This claw closes over the bucket of a small remote-control loader and carries the servo that moves it. Datum: the hinge axis at mid-width, claw shut; x forward, y left, z up, in mm.
- Bucket: cheeks' inner faces at y ±38.8, with 2 mm hinge screws through them. Its tooth tips lie at x 40.5, z -26.7.
- Opening: 60°. With the bucket fully curled, the arms' elbows, at y ±25.4 to ±33, have a corner at x -5, z 15.8 that the open claw must miss.
- Servo: output at x 25.2, z 7.2, facing right; case 22.8 × 12.2, its long side at 136° to x; ears' inner side at y -29.5; ear holes 27.8 apart; lead from the case's end.
- A rod on the servo's horn pulls with up to 24 N.
- Grip: up to 6 N at the tips.
- 60 a year.

Four ribs, each 10 mm wide, reach from the hinge to just beyond the bucket's tooth tips, so blocks are held while gravel falls between them. A 2.4 mm plate joins them. The whole is 77 mm wide, which leaves 0.3 mm at each cheek.

The ribs' upper outline is cut back near the hinge. Opened 60°, its corner passes the arms' elbows by only about 0.8 mm, so this edge has to print true.

The servo sits in a cradle 19 mm deep, open toward the claw's back, with a slot for the lead that lets the servo slide in complete. The right rib steps inward round it. A gusset behind that step leads the rod's 24 N to the hinge, which would otherwise bend the rib at the step.

PLA is printed with the claw lying on its left rib, so the tines bend along their layers.

The part in build123d (millimetres):

```python
"""Claw."""

from math import acos, atan2, cos, degrees, dist, radians, sin
from build123d import *

LEFT, RIGHT = 1, -1
HANDS = (RIGHT, LEFT)
PLAY = 0.3  # between pieces that move
PILOT_D = 1.6
SERVO_L = 22.8
SERVO_W = 12.2
SERVO_DOWN = 15.9
SERVO_AXIS = 6.1
EARS_L = 32.3
EAR_PITCH = 27.8
SERVO_MID = SERVO_AXIS - SERVO_L / 2
EAR_HOLES = (SERVO_MID + EAR_PITCH / 2, SERVO_MID - EAR_PITCH / 2)
SERVO_LEAD_Z = 4 - SERVO_DOWN
SERVO_ROOM = 0.5
BUCKET_HALF = 41
BUCKET_WALL = 2.2
EAR_POST = 7.5
CLAW_HALF = BUCKET_HALF - BUCKET_WALL - PLAY
RIBS, RIB_W, CLAW_HUB_R, CLAW_PLATE, TINE_R = 4, 10, 2.6, 2.4, 0.4
RIB_OUTER = [(41.6, -27.6), (44.5, -23.4), (42.2, -8.9), (17.2, 12.8), (11.6, 11.5)]  # wide open on the curled bucket, it clears the arms
RIB_INNER = [(15.2, 9.4), (39.5, -11.4), (41.5, -23.5), (40.7, -27.3)]
CLAW_SERVO, CLAW_SERVO_ANGLE, CLAW_SERVO_Y = (25.2, 7.2), 136, -29.5
CLAW_CRADLE = 19
CLAW_GUSSET = [(3.5, RIB_W - CLAW_HALF), (16.5, -14)]  # (x, y) of its inner edge
LEAD_SLOT = (2, 3)  # its floor beyond the lead's middle, and its width


def polar(r, angle, about=(0, 0)):
    return about[0] + r * cos(radians(angle)), about[1] + r * sin(radians(angle))


def bearing(start, end):
    return degrees(atan2(end[1] - start[1], end[0] - start[0]))


def tangent(centre, r, point, way):
    """Where a line from the point touches the circle; way 1 lies counter-clockwise of the point."""
    return polar(r, bearing(centre, point) + way * degrees(acos(r / dist(centre, point))), centre)


def inset(points, by):
    """The corners of a counter-clockwise outline moved inward, by one distance for each edge."""
    corners = []
    for k, corner in enumerate(points):
        before, after = radians(bearing(points[k - 1], corner)), radians(bearing(corner, points[(k + 1) % len(points)]))
        a, b, turn = by[k - 1], by[k], sin(after - before)
        corners.append((corner[0] + (a * cos(after) - b * cos(before)) / turn, corner[1] + (a * sin(after) - b * sin(before)) / turn))
    return corners


def side(y):
    """The plane for a side outline; extrusions from it run to the right."""
    return Plane.XZ.offset(-y)


def across(point, y, hand, angle=0):
    """A place on a side outline whose z axis points out to that hand."""
    return Plane((point[0], y, point[1]), x_dir=(cos(radians(angle)), 0, sin(radians(angle))), z_dir=(0, hand, 0)).location


def row(count, pitch):
    return [(k - (count - 1) / 2) * pitch for k in range(count)]


servo = Location(CLAW_SERVO, CLAW_SERVO_ANGLE)
with BuildSketch() as rib:
    Polygon(*RIB_INNER, *RIB_OUTER, tangent((0, 0), CLAW_HUB_R, RIB_OUTER[-1], 1), tangent((0, 0), CLAW_HUB_R, RIB_INNER[0], -1), align=None)
    Circle(CLAW_HUB_R)
    fillet(rib.vertices().sort_by(Axis.Y)[:2], TINE_R)
with BuildPart() as claw:
    with BuildSketch(*[side(y + RIB_W / 2) for y in row(RIBS, (2 * CLAW_HALF - RIB_W) / (RIBS - 1))]):
        add(rib.sketch)
    extrude(amount=RIB_W)
    with BuildSketch(side(0)):  # the plate across the ribs
        Polygon(*inset([*RIB_INNER[:2], *RIB_OUTER[2:4]], [0, 0, CLAW_PLATE, 0])[:1:-1], *RIB_OUTER[2:4], align=None)
    extrude(amount=CLAW_HALF, both=True)
    with BuildSketch(side(CLAW_SERVO_Y + EAR_POST)):  # the right rib steps inward round the servo
        add(rib.sketch)
        with Locations(servo):
            with Locations((SERVO_MID, 0)):
                Rectangle(EARS_L + 16, 26, mode=Mode.INTERSECT)
    extrude(amount=EAR_POST)
    with BuildPart():  # a gusset behind that step leads the rod's pull from the cradle to the hinge
        start, end = CLAW_GUSSET
        with BuildSketch(side(end[1])):
            add(rib.sketch)
        extrude(amount=end[1] - start[1])
        with BuildSketch():
            Polygon(start, (end[0], start[1]), end, align=None)
        extrude(amount=CLAW_HALF, both=True, mode=Mode.INTERSECT)
    with BuildSketch(side(CLAW_SERVO_Y + CLAW_CRADLE)):  # cradle
        with Locations(servo):
            with Locations((SERVO_MID, 0)):
                RectangleRounded(EARS_L, SERVO_W, 0.6)
    extrude(amount=CLAW_CRADLE)
    with BuildSketch(side(CLAW_SERVO_Y)):  # room for its ears
        with Locations(servo):
            with Locations((SERVO_MID + 0.5, 0)):
                Rectangle(EARS_L + 4, SERVO_W + 2 * SERVO_ROOM)
    extrude(amount=RIB_W, mode=Mode.SUBTRACT)
    with BuildSketch(side(CLAW_SERVO_Y + SERVO_DOWN + SERVO_ROOM)):  # window for its case
        with Locations(servo):
            with Locations((SERVO_MID, 0)):
                Rectangle(SERVO_L + SERVO_ROOM, SERVO_W + 2 * SERVO_ROOM)
    extrude(amount=SERVO_DOWN + SERVO_ROOM, mode=Mode.SUBTRACT)
    with BuildSketch(side(CLAW_SERVO_Y - SERVO_LEAD_Z + LEAD_SLOT[1] / 2)):  # slot for its lead, open toward the claw's back, from where the servo slides in
        with Locations(servo):
            with Locations((SERVO_AXIS, LEAD_SLOT[0])):
                Rectangle(10, SERVO_W, align=(Align.CENTER, Align.MAX))
    extrude(amount=LEAD_SLOT[1], mode=Mode.SUBTRACT)
    with Locations(*[across(polar(x, CLAW_SERVO_ANGLE, CLAW_SERVO), CLAW_SERVO_Y, RIGHT) for x in EAR_HOLES]):
        Hole(PILOT_D / 2, EAR_POST)
    with Locations(*[across((0, 0), hand * CLAW_HALF, hand) for hand in HANDS]):
        Hole(PILOT_D / 2, RIB_W - 1)

result = claw.part
```
